Two impellers on one pump shaft need a spacer between them. With the lower impeller's back plate as z = 0, the upper one's plate must rest at z = 26.2.

The shaft is 12 mm with two flats, and the flats drive the impellers, so the spacer carries no torque. A nut at the shaft's end clamps the whole row with 3.1 kN. The spacer turns at 3,440 rpm inside a fixed guide plate, whose 17.5 mm hole lies at z = 3.4 to 4.2; they must not touch. Everything stands in water-based coolant. We need 6,000 a year.

This is a plain ring in stainless 304, cut and faced from tube, so little metal is turned away.

I make the outside 16 mm. That leaves 0.75 mm a side in the guide plate's hole, enough to run clear and still small enough to hold back leakage between the stages. The bore is 12.1 mm and slides over the shaft. It stays round, since the flats have nothing to drive here.

The end faces measure 86 mm², so 3.1 kN presses them with 36 MPa, far below the steel's yield of about 215 MPa. The length is 26.2 mm. What matters most is that both faces are square to the bore: the nut pulls the row tight against them, and a slanted face would bend the shaft.

The part in build123d (millimetres):

```python
"""Stage sleeve."""

from build123d import *

PITCH = 27
SHEET = 0.8
SLEEVE_D = 16
SLEEVE_BORE = 12.1
STAGE_SLEEVE_L = PITCH - SHEET
UP = (Align.CENTER, Align.CENTER, Align.MIN)


def rod(d, z0, z1, at=((0, 0),), mode=Mode.ADD):
    with Locations(*[(x, y, z0) for x, y in at]):
        Cylinder(d / 2, z1 - z0, align=UP, mode=mode)


def bore(d, z0, z1, at=((0, 0),)):
    rod(d, z0, z1, at, Mode.SUBTRACT)


inside = SLEEVE_BORE
outside = SLEEVE_D
height = STAGE_SLEEVE_L

with BuildPart() as ring:
    rod(outside, 0, height)
    bore(inside, 0, height)

result = ring.part
```
